Design the tyre for the driven wheels of a 190 g robot car that runs on tables, smooth floors and printed mats.

It fits a rigid hub rim, 38 mm in diameter and 10 mm wide, closed outboard and open inboard, where its wall is 1.5 mm thick. Measured from the rim's mid-plane, the car's frame begins 10 mm inboard; outboard there is 8.5 mm of room, up to the car's full width of 103 mm. The axle runs 22 mm above the floor. The wheel carries about 0.6 N in normal driving and about 5 N when someone presses on the car. It turns at up to 200 rpm and must pull 0.2 N on a 10° ramp without slipping. Assembly is by hand, without glue, and a child should not easily pull the tyre off. Two per car make 20,000 a year.

Grip on smooth surfaces calls for soft rubber, so the tyre is natural rubber, pressed and cured. The axle height sets the diameter at 44 mm on the rim. At 17 mm wide, it clears the frame by 1.5 mm and just fills the room outboard.

It holds without glue in two ways. The bore is 37.1 mm, so it stretches 2.4% over the rim. That swells the tread by about 0.8 mm, so it is moulded at 43.2 mm and comes to 44 mm on the rim. Moulded at 44 mm, it would swell to about 44.8 mm and set the axle 0.4 mm too high. Lips on both sides reach down to 28.5 mm diameter, 4.75 mm inside the rim's edge, and hook over its two ends. The same lips stretch to let the tyre off the mould's core. Outside them the sides flare to a 34 mm mouth, which saves rubber.

The tread is crowned by 0.6 mm, with rounded shoulders. It has two staggered rows of 20 bowed grooves, 3 mm wide and 1 mm deep. The 0.8 mm rib between the rows gives the mould a plain line to part on.

The part in CadQuery (millimetres):

```python
"""Tyre."""

import cadquery as cq

SIDES = (1, -1)
tyre_d, tyre_w, tyre_crown, tyre_shoulder = 44, 17, 0.6, 1.8
tyre_mouth_d, tyre_lip_d, tyre_mouth = 34, 28.5, 3.5
tyre_stretch, tyre_swell = 0.9, 0.8  # what bore and tread grow by on the rim; the tyre is drawn as moulded
grooves, groove_w, groove_depth, groove_bow, groove_stagger, tread_rib = 20, 3, 1, 0.9, 1.6, 0.8
hub_d = 38
hub_w = tyre_w - 2 * tyre_mouth

r, half, bore = (tyre_d - tyre_swell) / 2, tyre_w / 2, (hub_d - tyre_stretch) / 2

# one bowed groove of the outer row, with a crowned floor
start, end = tread_rib / 2, half + 0.5
middle = (start + end) / 2
right, left = [(groove_stagger + s * groove_w) / 2 for s in SIDES]
edge = r - groove_depth - tyre_crown * ((half + 1) / half) ** 2
floor = (
    cq.Workplane("XZ")
    .moveTo(0, -half - 1)
    .lineTo(edge, -half - 1)
    .threePointArc((r - groove_depth, 0), (edge, half + 1))
    .lineTo(0, half + 1)
    .close()
    .revolve(360, (0, 0, 0), (0, 1, 0))
)
groove = (
    cq.Workplane("YZ", origin=(bore, 0, 0))
    .moveTo(right, start)
    .threePointArc((right + groove_bow, middle), (right, end))
    .lineTo(left, end)
    .threePointArc((left + groove_bow, middle), (left, start))
    .close()
    .extrude(r - bore + 1)
    .cut(floor)
)

lip = [(r - tyre_crown, half), (tyre_mouth_d / 2, half), (tyre_lip_d / 2, hub_w / 2), (bore, hub_w / 2)]
outline = lip + [(x, -z) for x, z in reversed(lip)]
section = cq.Sketch()
for p, q in zip(outline, outline[1:]):
    section = section.segment(p, q)
section = (
    section.arc(outline[-1], (r, 0), outline[0])
    .assemble()
    .vertices(">X")
    .fillet(tyre_shoulder)
    .reset()
)
tyre = cq.Workplane("XZ").placeSketch(section).revolve(360, (0, 0, 0), (0, 1, 0))

pair = groove.union(groove.rotate((0, 0, 0), (1, 0, 0), 180)).val()
tread = (
    cq.Workplane("XY")
    .polarArray(0, 180 / grooves, 360, grooves)
    .eachpoint(lambda loc: pair.moved(loc))
)

result = tyre.cut(tread)
```
